A six-armed drone has an open plastic tub as its body. This part closes the tub structurally and carries the electronics.

Datum: the body's centre, at the level of the tub's bosses; the nose points to -y.
- M4 threads: in each corner (every 60° from +x), 127.5 mm out and 7 mm either side of the corner's line; also at (±88, ±57), on pillars over the four landing legs, whose bending this plate helps to take. The threads are inserts, in holes that are drilled in a jig after moulding.
- Each arm brings 14 N m of bending into its corner. The tub's floor, 47 mm below, takes the other half of that couple.
- M3 standoffs from below at (±45, ±26). M3 posts for a receiver at (0, -89) and (±25.1, -45.5).
- On top: autopilot 44 x 84 mm in the centre, radio 36 x 22 at (0, 62), regulators 20 x 34 at (±42, 0).
- Three leads, with plugs already on, pass at (±45, -39) and (-45, 39). A rubber edge strip with a 1 mm wall keeps them off the metal.
- Lid bosses begin 138 mm from the centre.
- 2,000 a year.

The arms' bending reaches this plate as a force in its own plane: 14 / 0.047 = 300 N at each corner. Flat sheet carries that well, so it is laser-cut from 2 mm 5052-H32 and anodised.

The shape is a star. Six spokes, 28 mm wide, run from the centre to the corner screws and end 133.5 mm out, short of the lid's bosses. Across two 4.8 mm holes a spoke keeps 18.4 x 2 mm, so 8 MPa. As a strut 72 mm long it would buckle at about 2.4 kN, eight times the load. Two cross bars reach the threads at (±88, ±57).

The M4 holes are 4.8 mm, which leaves 0.4 mm all round the screw. A moulding as wide as the tub can scatter by about as much, so the plate relies on the tub's insert holes being drilled in a jig.

The three leads get slots 12 mm wide, open to the plate's edge, so they are laid in from the side with their plugs on. The rubber strip goes on first: it keeps the cut edge from chafing the leads, and leaves them 10 mm. The slots lie between the spokes and hardly weaken them. A narrow tongue carries the front receiver post.

The part in FreeCAD (millimetres):

```python
"""Avionics plate. A star, screwed to all six corners and over the four legs. With the floor it makes the body a box, which takes the arms' and the legs' moments."""

import math
import FreeCAD as App
import Part
from FreeCAD import Vector

ARMS = range(0, 360, 60)  # bearings of the six arms
SIDES = (1, -1)
SPOKE_R = 133.5
SPOKE_W = 28
SPOKE_SCREW_R = 127.5
SPOKE_SCREW_Y = 7
PILLAR_X, CROSS_BAR_W = 88, 18  # the pillars over the four legs, and the width of the bars that reach them
DECK_HOLE_D = 4.8
STRUT_Y = 57
PLATE_T = 2
BOARD_HALF = 55
BOARD_HOLES = [(x * 45, y * 26) for x in SIDES for y in SIDES]
RECEIVER_Y = -60
POST_R = 29
POSTS = [(POST_R * math.sin(math.radians(a)), RECEIVER_Y - POST_R * math.cos(math.radians(a))) for a in range(0, 360, 120)]
RADIO, RADIO_AT = (36, 22, 11), (0, 62)
LEAD_WAY_X, LEAD_WAY_Y, LEAD_WAY_W = 45, 39, 12  # slots, open to the plate's edge, into which a lead is laid with its plugs on
LEAD_WAYS = [(-LEAD_WAY_X, -LEAD_WAY_Y), (LEAD_WAY_X, -LEAD_WAY_Y), (-LEAD_WAY_X, LEAD_WAY_Y)]
PILLARS = [(x * PILLAR_X, y * STRUT_Y) for x in SIDES for y in SIDES]
SPOKE_SCREWS = [
    tuple(App.Rotation(Vector(0, 0, 1), bearing).multVec(Vector(SPOKE_SCREW_R, side * SPOKE_SCREW_Y, 0)))[:2]
    for bearing in ARMS
    for side in SIDES
]


def slab(length, width, x=0, y=0):
    """A box as thick as the plate, centred on x, y."""
    return Part.makeBox(length, width, PLATE_T, Vector(x - length / 2, y - width / 2, 0))


def round_corners(shape, radius):
    """Fillet all the upright edges."""
    edges = [e for e in shape.Edges if abs(e.Vertexes[0].Z - e.Vertexes[-1].Z) > PLATE_T / 2]
    return shape.makeFillet(radius, edges)


bars = [slab(2 * SPOKE_R, SPOKE_W).rotated(Vector(0, 0, 0), Vector(0, 0, 1), bearing) for bearing in ARMS[:3]]
bars += [slab(2 * PILLAR_X + 12, CROSS_BAR_W, 0, side * STRUT_Y) for side in SIDES]
front = 6 - POSTS[0][1]
bars.append(slab(12, front, 0, -front / 2))  # for the receiver's front post
bars.append(slab(RADIO[0] - 6, RADIO[1] + 2, *RADIO_AT))
plate = slab(2 * BOARD_HALF, 2 * STRUT_Y).multiFuse(bars).removeSplitter()
plate = round_corners(plate, 2.5)

cuts = []
for x, y in LEAD_WAYS:
    end = Part.makeCylinder(LEAD_WAY_W / 2, PLATE_T, Vector(x, y, 0))
    way = slab(2 * (BOARD_HALF - LEAD_WAY_X), LEAD_WAY_W, math.copysign(BOARD_HALF, x), y)
    cuts.append(end.fuse(way))
for x, y in SPOKE_SCREWS + PILLARS:
    cuts.append(Part.makeCylinder(DECK_HOLE_D / 2, PLATE_T, Vector(x, y, 0)))
for x, y in BOARD_HOLES + POSTS:
    cuts.append(Part.makeCylinder(1.7, PLATE_T, Vector(x, y, 0)))
for side in SIDES:
    cuts.append(round_corners(slab(16, 24, 0, side * 22), 6))

result = plate.cut(cuts).removeSplitter()
Part.show(result)
```
